This part joins a busbar to a plug-in contact at the back of a 690 V draw-out breaker and carries 2,500 A; 18,000 are needed a year. Its datum is the rear face of a 15 mm copper link that it bears on, which has a 73 × 33 mm window and M6 clearance holes, seen from the front, 44 mm to the left at heights of −12 and 0 mm and 44 mm to the right at 0 and +12 mm; ahead of that, a panel opening narrows to 70.4 × 30.4 mm, two rows of jaws 68 mm wide and 30 mm apart grip 31 to 37.5 mm from the datum, and the breaker's own contact stops at 46 mm. Behind the datum a 100 mm busbar overlaps by 80 mm, with M12 bolts 20 and 60 mm from its end and 50 mm across, and in a short circuit it pushes sideways with about 3 kN, centred 80 mm back.

The jaws and the busbar want different sections, so I mill a stepped block from copper bar and silver-plate it. The front stab is 70 × 30 mm, which suits the jaws and passes the panel. Its 2,100 mm² is the smallest section and runs at 1.2 A/mm². It is 44 mm long, so it covers the jaws' grip and stays 2 mm short of the breaker's contact. A 3 mm chamfer above and below leads the jaws on.

The palm is 100 mm wide, 40 mm thick and 82 mm long, 2 mm more than the overlap, with four 13.5 mm holes. The step between the two gives a shoulder 15 mm wide on each side, which seats on the link. Each side takes two M6 holes, 16 mm deep. The fault load makes 3 kN × 80 mm = 240 N m. Over 88 mm that is 2.7 kN a side, or about 1.4 kN a screw.

The part in OpenSCAD (millimetres):

```openscad
// Rear terminal.
// Stab for the jaws and palm for the busbar: bar end 100 of DIN 43673

$fn = 96;
eps = 0.01;

SIDES = [-1, 1];
PANEL_Y = [304, 316];
PAD_W = 70;
PAD_T = 30;
PAD_LEAD = 3;
CAGE_SCREW_X = 44;
STAB_Y = 287;
PALM_W = 100;
PALM_L = 82;
PALM_T = 40;
PALM_HOLE = 13.5;
PHASE_LINK_T = 15;
LINK_SCREWS = [for (s = SIDES) [s * CAGE_SCREW_X, s * 12]];

PALM_Y = PANEL_Y[1] + PHASE_LINK_T;

hole_x = 25;
holes_from_end = [20, 60];
screw_d = 6;
screw_depth = 16;

module palm() {
    translate([-PALM_W / 2, 0, -PALM_T / 2])
        cube([PALM_W, PALM_L, PALM_T]);
}

module stab() {
    tip = STAB_Y - PALM_Y;
    rotate([90, 0, 90])
        linear_extrude(PAD_W, center = true)
            polygon([
                [eps, -PAD_T / 2],
                [eps, PAD_T / 2],
                [tip + PAD_LEAD, PAD_T / 2],
                [tip, PAD_T / 2 - PAD_LEAD],
                [tip, -PAD_T / 2 + PAD_LEAD],
                [tip + PAD_LEAD, -PAD_T / 2]
            ]);
}

module palm_holes() {
    for (s = SIDES, y = holes_from_end)
        translate([s * hole_x, PALM_L - y, 0])
            cylinder(d = PALM_HOLE, h = PALM_T + 2 * eps, center = true);
}

module screw_holes() {
    for (p = concat([for (s = SIDES) [s * CAGE_SCREW_X, 0]], LINK_SCREWS))
        translate([p[0], -eps, p[1]])
            rotate([-90, 0, 0])
                cylinder(d = screw_d, h = screw_depth + eps);
}

module rear_terminal() {
    difference() {
        union() {
            palm();
            stab();
        }
        palm_holes();
        screw_holes();
    }
}

rear_terminal();
```
